We need an apron across the back of a walking robot's central foot. It keeps mortar from getting in behind the rear legs, and it carries a distance sensor that looks backwards.

Datum: floor level, midway between the two legs, at their front faces; X forward, Y left, Z up.
- Legs: 44 mm wide, at Y = ±120, each with a 4.5 mm hole at Z = 35.
- Crank pins: 16 mm collars at Y = ±120, Z = 89. The cranks run from X = 4 to 19 and sweep 37 mm round each pin.
- The robot's rear wall is at X = 21.
- Foot: 2 mm plate. Under each leg a pad 44 mm wide rises to Z = 12.
- Sensor: mounted from the front, centre Y = 22, Z = 44. Its eye and two plugs, up to 16 mm across, are 30 mm apart; its M3 threads are 96 mm apart.

Loads are knocks and splashes. Quantity: 200 a year.

Only 4 mm separates legs and cranks, so the apron must be thin there. I use 2 mm 5052 sheet against the legs, which leaves 2 mm to the cranks. It is laser-cut, bent and powder-coated against the cement.

A flat sheet 404 mm wide would be limp. I fold the top forward by 18 mm and add a folded ear at each end. Both stay 3 mm clear of the robot's wall.

The top fold would hit the cranks, so it has an 80 mm notch over each pin: 40 mm to each side against a sweep of 37. Slots 18 mm wide let the pin collars through with 1 mm all round.

The lower edge stands at Z = 2, level with the foot plate's top, with 45 mm notches over the pads. Clinch nuts at Z = 35 take screws through the legs. The sensor gets three 17 mm holes and two for M3. Above the sensor the sheet is whole up to the top fold. Nothing has to pass through there, and a long slot, 150 x 7 mm at Z = 88, would let splashes in and part the fold between the notches from the sheet over 150 of its 160 mm, just where the fold should stiffen it.

CAD program (FreeCAD, mm):

```python
"""Rear bar."""

import FreeCAD as App
import Part
from FreeCAD import Vector
import math

UP = Vector(0, 0, 1)
AFT = Vector(-1, 0, 0)
BOTH = (-1, 1)
CLEAR = {3: 3.4, 4: 4.5, 5: 5.5, 6: 6.6, 8: 9}
CLINCH_HOLE = {3: 4.2, 4: 5.4}
SKIN = 2
SOLE_Y = 120
PIN_COLLAR_D = 16
SOLE_LEG_W = 44
SOLE_LEG_L = 77
SOLE_T = 2
RIB_H = 10
HUB_Z = SOLE_T + RIB_H + SOLE_LEG_L
BAR_W, BAR_TOP, BAR_FLANGE, BAR_NOTCH = 404, 102, 18, 80
BAR_EAR_Z, BAR_SCREW = (8, 52), 54  # screw: below the leg's hub
WALL_SENSOR_Y, WALL_SENSOR_Z, WALL_SENSOR_PITCH, WALL_SENSOR_HOLE, WALL_SENSOR_SCREW = 22, 44, 30, 17, 48


def holes(d, depth, points, up=UP):
    """Plain holes, or threads that go through, in the face that looks along up."""
    return [Part.makeCylinder(d / 2, depth, Vector(*p), up * -1) for p in points]


def block(x, y, z):
    """A box between two values of each of x, y and z."""
    return Part.makeBox(x[1] - x[0], y[1] - y[0], z[1] - z[0], Vector(x[0], y[0], z[0]))


def about(middle, size):
    return middle - size / 2, middle + size / 2


def rounded(points, radii):
    """A closed flat face through the points, each corner rounded to its radius."""
    corners = []
    for i, (p, r) in enumerate(zip(points, radii)):
        u = (points[i - 1] - p).normalize()
        v = (points[(i + 1) % len(points)] - p).normalize()
        half = u.getAngle(v) / 2
        middle = p + (u + v).normalize() * (r / math.sin(half) - r)
        corners.append((p + u * (r / math.tan(half)), middle, p + v * (r / math.tan(half))))
    edges = []
    for r, corner, following in zip(radii, corners, corners[1:] + corners[:1]):
        if r > 0:
            edges.append(Part.Arc(*corner).toShape())
        edges.append(Part.LineSegment(corner[2], following[0]).toShape())
    return Part.Face(Part.Wire(edges))


def folded(corners, t, r):
    """The section of a bent sheet: one face runs through the corners, and the metal lies to its left."""
    points = [Vector(x, y, 0) for x, y in corners]
    ways = [(b - a).normalize() for a, b in zip(points, points[1:])]
    lefts = [Vector(-w.y, w.x, 0) for w in ways]
    other = [p + (a + b) * (t / (1 + a.dot(b))) for p, a, b in zip(points, [lefts[0], *lefts], [*lefts, lefts[-1]])]
    outside = [a.cross(b).z > 0 for a, b in zip(ways, ways[1:])]
    near = [0, *[r + t if o else r for o in outside], 0]
    far = [0, *[r if o else r + t for o in outside], 0]
    return rounded(points + other[::-1], near + far[::-1])


def make_rear_bar():
    """The pale apron across the sole's rear legs; its outer face lies at X = 0. The cranks swing through notches in its top, and the sole's ribs pass under it."""
    half, zone = BAR_W / 2, 2 * SKIN
    section = folded([(BAR_FLANGE, BAR_TOP), (0, BAR_TOP), (0, SOLE_T)], SKIN, SKIN)
    section.Placement = App.Placement(Vector(0, -(half - zone), 0), App.Rotation(Vector(1, 0, 0), 90))
    part = section.extrude(Vector(0, 2 * (half - zone), 0))
    notches = []
    for s in BOTH:
        notches.append(block((0, BAR_FLANGE), about(s * SOLE_Y, BAR_NOTCH), (BAR_TOP - zone - SKIN, BAR_TOP)))
        notches.append(block((0, SKIN), about(s * SOLE_Y, PIN_COLLAR_D + 2), (HUB_Z, BAR_TOP)))
    part = part.cut(notches)

    ears = folded([(BAR_FLANGE, half), (0, half), (0, -half), (BAR_FLANGE, -half)], SKIN, SKIN)
    ears.translate(UP * BAR_EAR_Z[0])
    part = part.fuse(ears.extrude(UP * (BAR_EAR_Z[1] - BAR_EAR_Z[0]))).removeSplitter()
    corners = [
        e for e in part.Edges
        if e.BoundBox.XMin > BAR_FLANGE - 0.1 and e.BoundBox.ZLength < 0.1 and e.CenterOfMass.z < BAR_TOP - zone
    ]
    part = part.makeFillet(7, corners)  # the ears' corners, below the top fold

    cuts = [block((0, SKIN), about(s * SOLE_Y, SOLE_LEG_W + 1), (0, SOLE_T + RIB_H + 0.5)) for s in BOTH]
    cuts += holes(PIN_COLLAR_D + 2, SKIN, [(0, s * SOLE_Y, HUB_Z) for s in BOTH], AFT)
    cuts += holes(CLINCH_HOLE[4], SKIN, [(0, s * SOLE_Y, HUB_Z - BAR_SCREW) for s in BOTH], AFT)
    cuts += holes(WALL_SENSOR_HOLE, SKIN, [(0, WALL_SENSOR_Y + k * WALL_SENSOR_PITCH, WALL_SENSOR_Z) for k in (-1, 0, 1)], AFT)
    cuts += holes(CLEAR[3], SKIN, [(0, WALL_SENSOR_Y + s * WALL_SENSOR_SCREW, WALL_SENSOR_Z) for s in BOTH], AFT)
    return part.cut(cuts).removeSplitter()


result = make_rear_bar()
Part.show(result)
```
